A robot's first link is an aluminium bar, 130 × 55 mm, with pockets milled from below. Open like that it twists too easily. This part must close it and make it stiff.

- The pockets are 100 mm wide, between 15 mm walls and under an 8 mm roof.
- Round them runs a recess, 360 × 124 mm and 3 mm deep, with 9 mm corners. It leaves a ledge 12 mm wide all round.
- The part must not stand out of the recess: other machinery passes below.
- A 5 mm setting pin passes through on the centreline, 27 mm from one end of the recess.
- Worst twist: 670 N of lift force at 360 mm from the link's axis, 241 N m.
- It never needs to come off. 400 a year, dry indoor use.

To stiffen the link, the plate must carry shear along its whole edge; screws alone would slip between their points. I bond it to the ledge with epoxy.

The closed section is about 115 × 49.5 mm between wall middles. The shear flow is 241,000 / (2 × 115 × 49.5) = 21 N/mm, or 1.8 MPa on the nearly 12 mm wide bond.

The plate is 2.5 mm 5052-H32, with 0.3 mm of play all round. A 3 mm sheet would fill the recess's whole depth, so the epoxy under it, about 0.1 mm, would make it stand out by as much, and sheet at the thick end of its tolerance would add about 0.1 mm more. At 2.5 mm the plate lies at least 0.3 mm inside the recess. The price is some stiffness: at the worst load the link twists about 0.09° over its pockets, against 0.08° with 3 mm. Fourteen countersunk M3 screws, 56 mm apart along both walls, press it down while the epoxy sets and guard the edges against peeling. An 8 mm hole gives the 5 mm pin free passage.

Laser cutting makes the outline and the pin hole. The countersunk holes are machined afterwards.

The part in FreeCAD (millimetres):

```python
"""Link plate. x = 0 is the axis of the link's shoulder joint, 132 mm beyond the end of the recess that is farther from the pin hole.
The outer face lies on z = 0 and looks down."""

import FreeCAD as App
import Part
from FreeCAD import Vector

LINK_REACH = 540
CLEARANCE = {3: 3.4, 4: 4.5, 5: 5.5, 6: 6.6, 8: 9}
COUNTERSINK = {3: 6.72, 4: 8.96}  # ISO 10642 heads
SHEET = 2.5  # the recess is 3 deep, and the epoxy needs about 0.1 of it
LID_GAP = 0.3
LINK_POCKET_W = 100
POCKET_R = 9
LINK_POCKETS = [(-480, -408), (-384, -271), (-257, -144)]  # where each pocket begins and ends along the bar
LINK_LAP, LINK_SCREW_COUNT = 12, 7  # a plate, bonded with epoxy all round and screwed along both walls, closes the link to a box
LINK_PLATE_FRONT, LINK_PLATE_REAR, LINK_PLATE_W = LINK_POCKETS[0][0] - LINK_LAP, LINK_POCKETS[-1][1] + LINK_LAP, LINK_POCKET_W + 2 * LINK_LAP
LINK_SCREW_PITCH = (LINK_PLATE_REAR - LINK_PLATE_FRONT - 2 * LINK_LAP) / (LINK_SCREW_COUNT - 1)
ELBOW_HOME_X = 75
HOME_WAY = 8


def both_sides(xs, y):
    return [(x, side * y) for x in xs for side in (-1, 1)]


LINK_PLATE_SCREWS = both_sides([LINK_PLATE_FRONT + LINK_LAP + k * LINK_SCREW_PITCH for k in range(LINK_SCREW_COUNT)], (LINK_POCKET_W + LINK_LAP) / 2)
LINK_HOME = [(ELBOW_HOME_X - LINK_REACH, 0)]


def oblong(front, rear, width, radius, height):
    """A plate with rounded corners that lies along the x axis."""
    box = Part.makeBox(rear - front, width, height, Vector(front, -width / 2, 0))
    corners = [e for e in box.Edges if e.BoundBox.ZLength > height / 2]
    return box.makeFillet(radius, corners)


def plain_hole(d, depth, x, y):
    return Part.makeCylinder(d / 2, depth, Vector(x, y, 0))


def countersunk_hole(size, depth, x, y):
    head = Part.makeCone(COUNTERSINK[size] / 2, 0, COUNTERSINK[size] / 2, Vector(x, y, 0))
    return plain_hole(CLEARANCE[size], depth, x, y).fuse(head)


def link_plate_blank(gap=0):
    blank = oblong(LINK_PLATE_FRONT + gap, LINK_PLATE_REAR - gap, LINK_PLATE_W - 2 * gap, POCKET_R - gap, SHEET)
    return blank.cut([plain_hole(HOME_WAY, SHEET, x, y) for x, y in LINK_HOME])


plate = link_plate_blank(LID_GAP)
plate = plate.cut([countersunk_hole(3, SHEET, x, y) for x, y in LINK_PLATE_SCREWS])

result = plate.removeSplitter()
Part.show(result)
```
